Design the upright pivot on which a robot's squeegee swings 15° each way. It hangs from a lifted steel plate, 4 mm thick with a 10.2 mm hole, whose underside is 62 mm above the floor.

Downward from that underside come a 7 mm spacer, a bearing 8 wide, 14 mm of spacers and another bearing 8 wide. The bearings' bores are 10 mm, the spacers' 10.2; the spacers are 14 mm across. The inner rings must be clamped firmly to the plate; the squeegee's housing turns on the outer rings.

Below the lower bearing, a cap leaves room 19 mm across, down to 45.7 mm under the plate. Above the plate, a lifting eye comes down to within 15 mm.

If the squeegee catches, it is dragged with 200 N at floor level. Water and detergent reach the place. It is fitted with common spanners, 1,000 a year.

The whole stack has to be squeezed between a head below and a nut above, so the pivot is really a fitted bolt. It is turned from stainless 303, threaded, and passivated.

The shank is 10.01 mm, to suit the bearings, and ends inside the plate. There it steps down to M8, so a washer and lock nut clamp plate, spacers and inner rings together. The thread ends 13 mm above the plate, which leaves 2 mm under the lifting eye.

The head is 14 mm across and bears only on the inner ring. Two milled flats, 10 mm apart and 5 long, take a spanner while the nut is tightened. It ends 45 mm under the plate, just inside the cap.

The drag bends it most at the plate: 200 N × 62 mm = 12.4 N m, or 126 MPa in a 10 mm shaft. But the M8 thread starts inside the plate, and its 6.5 mm core alone would see 460 MPa, about twice the 240 MPa or so at which 303 yields.

So the clamping must carry the load. The upper spacer, a ring 14 mm across with a 10.2 mm bore, stays pressed on the plate all round if the nut pulls with at least 12.4 N m / 2.68 mm = 4.6 kN, where 2.68 mm is the ring's core radius. The thread is greased and the nut tightened to 10 N m on top of its own drag. That gives about 6 kN, or 170 MPa of tension in the thread. The plate is powder-coated, so it must be masked where spacer and washer press on it: 6 kN stretches the joint by only about 0.04 mm, and a coat that creeps under them would let the pull go.

The model, in build123d:

```python
"""Swing spindle, drawn head up: z points down in the robot, and z = 0 is the upper bearing's top face, 7 mm under the plate."""

from build123d import *

BEARING_BORE = 10
BEARING_W = 8
SEAT_L = 2 * BEARING_W
DOG_D = 14
DOG_FLATS = 10
SWING_SEAT = 10
SWING_END = 24
BAR_Z = (15, 55)
CARRIER_Z = 62
SPACER = (10.2, 14, CARRIER_Z - BAR_Z[1])
SWING_SEAT_L = SEAT_L + 2 * SPACER[2]  # two spacers set the swing bearings 22 apart
SWING_HOUSING_L, SPANNER_L = SWING_SEAT_L + 3, 5
CUT = Mode.SUBTRACT
SIDES = (-1, 1)


def level(z):
    """Plan view: (x, y), with the normal along +z."""
    return Plane.XY.offset(z)


def rects(plane, points, w, h, r=0):
    with BuildSketch(plane) as s:
        with Locations(*points):
            RectangleRounded(w, h, r) if r else Rectangle(w, h)
    return s.sketch


def outline(plane, points):
    """A polygon; a corner (u, v, r) is rounded."""
    turn = sum(a[0] * b[1] - a[1] * b[0] for a, b in zip(points, points[1:] + points[:1]))
    with BuildSketch(plane) as s:
        Polygon(*[p[:2] for p in (points if turn > 0 else points[::-1])], align=None)
        for u, v, r in (p for p in points if len(p) == 3):
            fillet(s.vertices().sort_by_distance((u, v, 0))[0], r)
    return s.sketch


def half_section(points):
    """(diameter, z) corners of a round piece, to revolve about z."""
    return outline(Plane.XZ, [(d / 2, *rest) for d, *rest in points])


JOURNAL_D = BEARING_BORE + 0.01  # m5
SWING_HEAD = [(DOG_D - 2, SWING_HOUSING_L + SPANNER_L), (DOG_D, SWING_HOUSING_L + SPANNER_L - 1), (DOG_D, SWING_SEAT_L)]
SWING_TAIL = [(6.4, -SWING_END), (8, 0.8 - SWING_END), (8, -SWING_SEAT), (9, -SWING_SEAT), (JOURNAL_D, 0.5 - SWING_SEAT)]  # M8
head = SWING_HEAD
tail = SWING_TAIL
flats = SPANNER_L

end, seat = head[0][1], head[-1][1]
with BuildPart() as p:
    revolve(half_section([(0, end), *head, (JOURNAL_D, seat), *tail[::-1], (0, tail[0][1])]))
    if flats:
        extrude(rects(level(end), [(0, s * (DOG_FLATS / 2 + 2)) for s in SIDES], DOG_D, 4), -flats, mode=CUT)

result = p.part
```
